- Two parallel copper blades of a knife switch carry the same current side by side. A short circuit pulls them together; this part stops them in mid-span, so that they aren't left bent.
- The blades are 6 mm thick and 10 mm apart when closed. Datum: the hinge axis; the part sits 195 mm along, the contact bolt is at 330 mm.
- At the 50 kA peak each blade carries 25 kA.
- With the switch closed, in normal service, it must not hold the blades apart.
- One blade may be drilled there, up to 8 mm; nothing may stand out on its outer face.
- Outdoors, 1,800 a year.

At the peak the blades, 16 mm apart between their middles, attract each other with 2 x 10⁻⁷ x 25,000² / 0.016 = 7.8 kN per metre, or 2.6 kN over the 330 mm span. Even if all of that landed here, a 12 mm pillar shouldering on 85 mm² of copper would see 30 MPa, so brass is strong enough. It also turns quickly from bar, and nickel plating protects it.

The pillar is 9.8 mm long. In the 10 mm gap it leaves 0.2 mm, so the contact springs and not the spacer decide how the blades lie; under a fault they need to move only that far. The load that lands on it no longer presses on the contact, so it adds no grip there.

A 6.03 mm spigot is pressed into a 6 mm hole in one blade, which saves a screw. It is 5.5 mm long and stays below the blade's outer face.

CAD program (build123d, mm):

```python
"""Middle spacer. A fault current draws the blades together. They land on it in mid-span, and so aren't left bent.

z runs along the pillar. z = 0 is its shoulder, on the inner face of the drilled blade and 195 mm along from the hinge axis; the spigot points to -z.
"""

from math import radians, sin, tan
from build123d import *

TIGHT = 0.03  # interference of a press fit, as H7/s6
BLADE_T = 6
TONGUE_T = 10
MIDDLE_SPACER = (12, TONGUE_T - 0.2)
MIDDLE_SPIGOT = (6, BLADE_T - 0.5)


def outline(*corners):
    """A face through corners (x, y) or (x, y, radius)."""
    corners = [(*c, 0)[:3] for c in corners]
    points = [Vector(x, y) for x, y, _ in corners]
    ends, edges = [], []
    for k, (p, (_, _, radius)) in enumerate(zip(points, corners)):
        back, on = (points[k - 1] - p).normalized(), (points[(k + 1) % len(points)] - p).normalized()
        half = radians(back.get_angle(on)) / 2
        reach = radius / tan(half)
        ends.append((p + back * reach, p + (back + on).normalized() * (radius / sin(half) - radius) if radius else None, p + on * reach))
    for (start, middle, end), (following, _, _) in zip(ends, ends[1:] + ends[:1]):
        if middle is not None:
            edges.append(Edge.make_three_point_arc(start, middle, end))
        if (following - end).length > 1e-5:
            edges.append(Edge.make_line(end, following))
    face = Face(Wire(edges))
    return face if face.normal_at().Z > 0 else -face


def profile(*corners):
    """The half section (r, z) of a round piece."""
    return Plane.XZ * outline(*corners)


def steps(start, *lengths, bore=0, edge=0.5):
    """The half section of a shaft from z = start, each length as (diameter, z of its end), with both ends chamfered."""
    corners, z = [], start
    for d, end in lengths:
        corners += [(d / 2, z), (d / 2, end)]
        z = end
    (first, _), (last, _), way = corners[0], corners[-1], 1 if z > start else -1
    if edge:
        corners = [(first - edge, start), (first, start + way * edge), *corners[1:-1], (last, z - way * edge), (last - edge, z)]
    return profile((bore / 2, start), *corners, (bore / 2, z))


spigot, length = MIDDLE_SPIGOT
with BuildPart() as pillar:
    revolve(steps(-length, (spigot + TIGHT, 0), MIDDLE_SPACER, edge=0.3))

result = pillar.part
```
